This body holds the optics of a terahertz reflection head in line. 1,000 a year.

Datum: centre of its back face; z forward, x toward the receiver, y toward the emitter. The beams cross at P (0, −2, 42).
- Receiver barrel: M24 × 1 neck, 8 long, collar Ø50, along x through P, seated at x = 41.
- Emitter barrel: same neck and collar, its axis through P leaning 7° from y toward x, seated 39 from P.
- Splitter: 48 high, on a base Ø55.9 × 6 whose underside lies at z = 16. Two M4 threads at (±10, −20) hold it; it must turn about 2° each way for setting.
- Lens: Ø38, rim 2, clear Ø34, square to the emitter's beam, seated 31 beyond P, 1.2 toward x. A ring 3 long retains it.
- Bracket: M5 screws in the back at x = ±20, y = −5 and 25, entering 8 mm.
- The front opens for cleaning, under a screwed cover.

All the optical seats have to agree, so they are cut in one piece of 6061-T6 square bar, machined on five sides. Tumbling and black anodising finish it.

The block is 82 mm square and 84 long, with 7 mm corner chamfers. A Ø56 room bored 68 mm deep from the front takes the splitter's base and leaves a 16 mm floor. The M5 holes' drill points end 2.3 mm short of the room. The splitter's screws pass through 5.5 mm holes: 0.75 mm of play at radius 22.4 gives 1.9° each way.

Raised pads, 70 × 65 × 2, surround the two barrel ports, and Ø51 recesses take the collars. The leaning emitter's recess leaves only 1.3 mm of pad at one side, which carries no load. The lens's well is Ø38.1 and deep enough to keep lens and ring inside the face. Four M3 threads at radius 36 take the cover.

CAD program (CadQuery, mm):

```python
"""Head block."""

import cadquery as cq

LEAD_IN = 0.5
EDGE_BREAK = 0.3  # on cut edges that a hand meets
HEAD_W = 82
HEAD_L = 84
HEAD_CORNER = 7
HEAD_ROOM_D, HEAD_ROOM_L, HEAD_PORT = 56, 68, 42
HEAD_SCREW_R = 36
HEAD_PAD = (70, 65, 2)  # raised round each barrel's port
HEAD_BOLTS = [(x, z) for x in (-20, 20) for z in (-5, 25)]
EMITTER_TILT = 7
RECEIVER_DROP = 2
EMITTER_SEAT, LENS_SEAT = 39, 31  # along the beam from the receiver's axis
BEAM_SHIFT = 1.2
SPLITTER_BOLTS, SPLITTER_HOLE = [(-10, -20), (10, -20)], 5.5  # M4 in wide holes: the splitter is set within 2 degrees each way
COLLAR_D = 50
LENS_D = 38
LENS_CLEAR = 34
LENS_WELL = 12
PITCH = {2: 0.4, 2.5: 0.45, 3: 0.5, 4: 0.7, 5: 0.8, 6: 1, 8: 1.25}


def drill_depth(d, depth):
    return depth + 3 * PITCH[d]


def tapped(d, depth):
    """A blind tapped hole down from z = 0: the thread, the drilled run-out and the drill's point."""
    core, end = d - PITCH[d], drill_depth(d, depth)
    return (
        cq.Workplane("XZ")
        .polyline([(0, 0), (d / 2, 0), (d / 2, -depth), (core / 2, -depth), (core / 2, -end), (0, -end - 0.3 * core)])
        .close()
        .revolve(360, (0, 0), (0, 1))
    )


BEAM = cq.Plane.named("XY", origin=(0, -RECEIVER_DROP, HEAD_PORT)).rotated((0, 0, -EMITTER_TILT))  # the emitter's axis, where it crosses the receiver's
EMITTER = cq.Plane(BEAM.toWorldCoords((0, EMITTER_SEAT, 0)), BEAM.xDir, BEAM.yDir)
RECEIVER = cq.Plane((HEAD_W / 2, -RECEIVER_DROP, HEAD_PORT), (0, 1, 0), (1, 0, 0))
WINDOW = cq.Plane(BEAM.toWorldCoords((BEAM_SHIFT, -LENS_SEAT, 0)), BEAM.xDir, BEAM.yDir * -1)  # the lens's seat, square to the beam

block = (
    cq.Workplane("XY")
    .rect(HEAD_W, HEAD_W)
    .extrude(HEAD_L)
    .edges("|Z")
    .chamfer(HEAD_CORNER)
    .faces(">Z")
    .edges()
    .chamfer(LEAD_IN)  # the seam behind the cover
    .faces("<Z")
    .edges()
    .chamfer(EDGE_BREAK)
)

pad_h, pad_w, pad_t = HEAD_PAD
pad = cq.Workplane("YZ", origin=(HEAD_W / 2, 0, HEAD_PORT)).rect(pad_w, pad_h).extrude(pad_t)
block = block.union(pad).union(pad.rotate((0, 0, 0), (0, 0, 1), 90))
block = block.faces(">X or >Y").edges().chamfer(LEAD_IN)

block = block.cut(cq.Workplane("XY").pushPoints(SPLITTER_BOLTS).circle(SPLITTER_HOLE / 2).extrude(HEAD_L))

top = cq.Workplane("XY", origin=(0, 0, HEAD_L))
block = block.cut(top.circle(HEAD_ROOM_D / 2).extrude(-HEAD_ROOM_L))
cover_screw = tapped(3, 7).val()
block = block.cut(
    cq.Workplane("XY", origin=(0, 0, HEAD_L))
    .polarArray(HEAD_SCREW_R, 0, 360, 4)
    .eachpoint(lambda loc: cover_screw.moved(loc), useLocalCoordinates=True)
)

head_bolt = tapped(5, 10).rotate((0, 0, 0), (1, 0, 0), 180).val()
block = block.cut(
    cq.Workplane("XY")
    .pushPoints(HEAD_BOLTS)
    .eachpoint(lambda loc: head_bolt.moved(loc), useLocalCoordinates=True)
)

for seat in (EMITTER, RECEIVER):
    block = block.cut(cq.Workplane(seat).circle(COLLAR_D / 2 + 0.5).extrude(10))
    block = block.cut(cq.Workplane(seat).circle(24 / 2).extrude(-20))  # M24 x 1 for the barrels

block = block.cut(cq.Workplane(WINDOW).circle((LENS_D + 0.1) / 2).extrude(LENS_WELL))
block = block.cut(cq.Workplane(WINDOW).circle(LENS_CLEAR / 2).extrude(-16))

# the mouths of the receiver's port and the window
block = block.faces(">X or <Y").edges("not %LINE").chamfer(EDGE_BREAK)

result = block
```
